The lower end of a hanging wash brush needs a journal that guides it in a bearing. Measure upward from the bearing's seat. The bearing's ring has a 40 mm bore and reaches to 51 mm, and an M8 set screw at 44 mm locks it to the journal. The brush's hub starts at 163 mm, with a 40 mm bore 82 mm deep, and an M12 bolt crosses it at 197 mm. A second M12 bolt, which holds the hub in the brush, crosses the bore at 229 mm. The floor is 212 mm below the seat, and the way down through it is open.

Side load is about 0.2 kN at 93 rpm. To change the brush, the journal must drop clear, so that the brush can come down 72 mm and leave sideways. It is wet all day. 240 a year are wanted.

The load hardly matters: 0.2 kN over about 145 mm gives 5 MPa in a 40 mm bar. Getting the brush out does matter. A shoulder would stop the shaft from dropping, so it is one plain diameter, 39.96 mm, that slides through bearing and hub alike. On a plain surface, though, the set screw would raise a burr, and one higher than the 0.04 mm play can jam the shaft in the ring when it should drop. So the shaft has a flat 1 mm deep under the screw, from 30 to 90 mm above the lower end, and the burr stays below the round. The fitter turns the ring until its screw faces the flat. It is that long because the tall welded frame gives under the brush's weight, and the screw then meets the shaft well above its drawn place.

At 215 mm long it fills nearly the whole bearing ring and reaches 54 mm into the hub, 6 mm short of the hub's upper bolt. For a brush change it falls 126 mm, and its lower end is then still 88 mm above the floor.

One 12.5 mm cross hole, 20 mm below the top, takes the M12 bolt that holds and drives it. Chamfers of 1 mm help it enter. Stainless 304 keeps the surface smooth enough to slide after years in water. The piece is turned in one pass, and then drilled and given its flat.

The part in build123d (millimetres):

```python
"""Tail shaft. Z runs upward from its lower end, which stands 2 mm above the bearing's seat."""

from collections import namedtuple
from build123d import *

FIT = 0.04  # play of a shaft in a bearing, hub or eye
SHAFT_D = 40
KEYED_D = 25
KEY_W = 8
KEY_H = 7
KEY_DEPTH = 4
END_THREAD = 22  # depth of an M10 thread in the top end; this shaft has none
CROSS_HOLE = 12.5
TAIL_BOLT = (0, 22)
TAIL_SHAFT_L = 215
TAIL_SEAT = 42
FLAT_DEPTH = 1  # keeps the burr of the bearing's set screw below the round
FLAT_Z = (30, 90)  # the screw meets the shaft higher up when the frame gives
ON_FLOOR = (Align.CENTER, Align.CENTER, Align.MIN)


def stepped(steps, start=0, lead=1):
    """Half section of a turned piece along Z from its (diameter, length) steps, with a lead-in at both ends."""
    points, z = [(0, start)], start
    for diameter, length in steps:
        points += [(diameter / 2, z), (diameter / 2, z + length)]
        z += length
    with BuildSketch(Plane.XZ) as profile:
        Polygon(*points, (0, z), align=None)
        if lead:
            chamfer([v for v in profile.vertices() if v.X > 0 and min(abs(v.Y - start), abs(v.Y - z)) < 0.001], lead)
    return profile.sketch


def keyway(z, length):
    """Floor of a keyway on the +X side of a keyed shaft end."""
    with BuildSketch(Plane.YZ.offset(KEYED_D / 2 - KEY_DEPTH)) as slot:
        with Locations((0, z)):
            SlotOverall(length, KEY_W, rotation=90)
    return slot.sketch


def rod(diameter, start, end, mode=Mode.ADD):
    """A cylinder from one point to another."""
    way = Vector(end) - Vector(start)
    with Locations(Plane(start, z_dir=way)):
        Cylinder(diameter / 2, way.length, align=ON_FLOOR, mode=mode)


def bore(diameter, start, end):
    rod(diameter, start, end, Mode.SUBTRACT)


Shaft = namedtuple("Shaft", "steps keyways cross_hole tapped")
TAIL_SHAFT = Shaft([(SHAFT_D - FIT, TAIL_SHAFT_L)], [], TAIL_SHAFT_L - TAIL_SEAT + TAIL_BOLT[1], False)
shaft = TAIL_SHAFT

length = sum(step[1] for step in shaft.steps)
with BuildPart() as part:
    revolve(stepped(shaft.steps), Axis.Z)
    for z, key in shaft.keyways:
        extrude(keyway(z, key), KEY_H, mode=Mode.SUBTRACT)
    if shaft.cross_hole:
        bore(CROSS_HOLE, (-SHAFT_D, 0, shaft.cross_hole), (SHAFT_D, 0, shaft.cross_hole))
    if shaft.tapped:
        bore(10, (0, 0, length), (0, 0, length - END_THREAD))
        bore(8.5, (0, 0, length), (0, 0, length - END_THREAD - 5))
    with Locations(((FIT - SHAFT_D) / 2 + FLAT_DEPTH, 0, FLAT_Z[0])):  # flat for the set screw, on the -X side
        Box(SHAFT_D, SHAFT_D, FLAT_Z[1] - FLAT_Z[0], align=(Align.MAX, Align.CENTER, Align.MIN), mode=Mode.SUBTRACT)

result = part.part
```
